This plate closes the top of a valve's drive column and sets a gearmotor's shaft 60 mm from the lead screw; 300 are made a year. Places are from the screw's axis and the plate's lower face: the column has six M4 threads on a 60.5 mm circle and two 4 mm dowels, its 52 mm bearing pushes up with 10.7 kN, a 30 mm gear hub passes through, and the 75 mm gear turns from 16 mm up. The 2.3 kg motor hangs below, its 33.95 × 3 mm pilot at 60 mm and its four M5 screws, which reach 10 mm up, on a 94 mm circle centred at 75 mm; a 40 mm clutch flange turns above it from 4 to 15 mm, with a radial set screw at 9.5 mm, and a cover, 178 × 84 mm inside and centred at 28.5 mm, takes side screws at 9 mm.

Gear centres depend on two fits, the motor's pilot and the column's dowels, so both are cut in one set-up. The base is milled from 14 mm of 6061-T6.

The pilot's seat is 34 mm wide and 3 mm deep. Above it the bore opens to 42 mm, 1 mm clear round the clutch flange. The screw's hole is also 42 mm: it passes the gear hub, yet covers the bearing's outer 5 mm. That ring has 738 mm², so 10.7 kN presses on it with 14.5 MPa.

The gear sweeps over the column screws only 2 mm above the plate. Their heads are therefore sunk flush, 4 mm deep, with 10 mm of plate left beneath.

The motor's M5 threads go right through. A 5 mm hole from one long side lets a key reach the clutch's set screw. The outline, 177 × 83.6 mm, fits inside the cover, whose M4 screws thread into the long sides.

CAD program (FreeCAD, mm):

```python
"""Housing base. The gearhead's pilot and the column's dowels set the gears' centres."""

import FreeCAD as App
import Part
from FreeCAD import Vector
from math import cos, radians, sin

PITCH = {2: 0.4, 3: 0.5, 4: 0.7, 5: 0.8, 6: 1, 8: 1.25, 10: 1.5, 12: 1.5}
CORE = {2: 1.6, 3: 2.5, 4: 3.3, 5: 4.2, 6: 5, 8: 6.8, 10: 8.5, 12: 10.5}
CLEAR = {3: 3.4, 4: 4.5, 5: 5.5, 6: 6.6}
COUNTERBORE = {4: 8, 5: 9, 6: 11}
SLIP = 0.1
BASE_Z = 829
COLUMN_CIRCLE = 60.5
COLUMN_GRIP = 10
COLUMN_DOWEL_D = 4
MODULE = 1.5
PINION_TEETH = 32
GEAR_TEETH = 48
SHAFT_X = -MODULE * (PINION_TEETH + GEAR_TEETH) / 2
SHAFT_OFFSET = 15
MOTOR_CIRCLE = 94
PILOT_D = 34
PILOT_H = 3
MOTOR_X = SHAFT_X - SHAFT_OFFSET
COVER_X = -28.5
COVER_L = 180
COVER_W = 86
COVER_SCREW_PITCH = 148
COVER_SCREW_Z = 9
SHEET = 1
COVER_PLAY = 0.2
BASE_L, BASE_W = COVER_L - 2 * SHEET - 1, COVER_W - 2 * (SHEET + COVER_PLAY)
BASE_T, BASE_R, BASE_HOLE, BASE_THREAD, ACCESS_D = 14, 3, 42, 8.5, 5
CLUTCH_Z = BASE_Z + 4
CLUTCH_T = 11
SET_SCREW_Z = CLUTCH_Z + CLUTCH_T / 2


def circle_of(d, n, start=0, at=(0, 0)):
    """n places on a circle of diameter d."""
    angles = [radians(start + 360 * i / n) for i in range(n)]
    return [(at[0] + d / 2 * cos(a), at[1] + d / 2 * sin(a)) for a in angles]


COLUMN_DOWELS = circle_of(COLUMN_CIRCLE, 2, 60)
COLUMN_SCREWS = circle_of(COLUMN_CIRCLE, 6, 30)
MOTOR_SCREWS = circle_of(MOTOR_CIRCLE, 4, 45, (MOTOR_X, 0))


def through(d, x, y):
    """A hole through the base."""
    return Part.makeCylinder(d / 2, BASE_T, Vector(x, y, 0))


def counterbored(d, bore_d, bore_depth, x, y):
    """A hole through the base, with a counterbore from the top."""
    bore = Part.makeCylinder(bore_d / 2, bore_depth, Vector(x, y, BASE_T - bore_depth))
    return [through(d, x, y), bore]


def tapped(d, depth, at, outward):
    """A blind thread, with its core hole, into the face at that place."""
    return [
        Part.makeCylinder(d / 2, depth, at, -outward),
        Part.makeCylinder(CORE[d] / 2, depth + 1.5 * PITCH[d], at, -outward),
    ]


def cover_screws(width):
    """Two places in front and two behind, on faces that width apart, each with its outward direction."""
    return [(Vector(COVER_X + a * COVER_SCREW_PITCH / 2, b * width / 2, COVER_SCREW_Z), Vector(0, b, 0)) for b in (-1, 1) for a in (-1, 1)]


base = Part.makeBox(BASE_L, BASE_W, BASE_T, Vector(COVER_X - BASE_L / 2, -BASE_W / 2, 0))
base = base.makeFillet(BASE_R, [e for e in base.Edges if e.BoundBox.ZLength > BASE_T / 2])

holes = [through(BASE_HOLE, 0, 0)]
holes += counterbored(PILOT_D, BASE_HOLE, BASE_T - PILOT_H, SHAFT_X, 0)
holes += [through(COLUMN_DOWEL_D + SLIP, x, y) for x, y in COLUMN_DOWELS]
# the way to the set screw
holes.append(Part.makeCylinder(ACCESS_D / 2, BASE_W / 2, Vector(SHAFT_X, BASE_W / 2, SET_SCREW_Z - BASE_Z), Vector(0, -1, 0)))
holes += [through(5, x, y) for x, y in MOTOR_SCREWS]
for x, y in COLUMN_SCREWS:
    holes += counterbored(CLEAR[4], COUNTERBORE[4], BASE_T - COLUMN_GRIP, x, y)
for at, outward in cover_screws(BASE_W):
    holes += tapped(4, BASE_THREAD, at, outward)

result = base.cut(holes).removeSplitter()
Part.show(result)
```
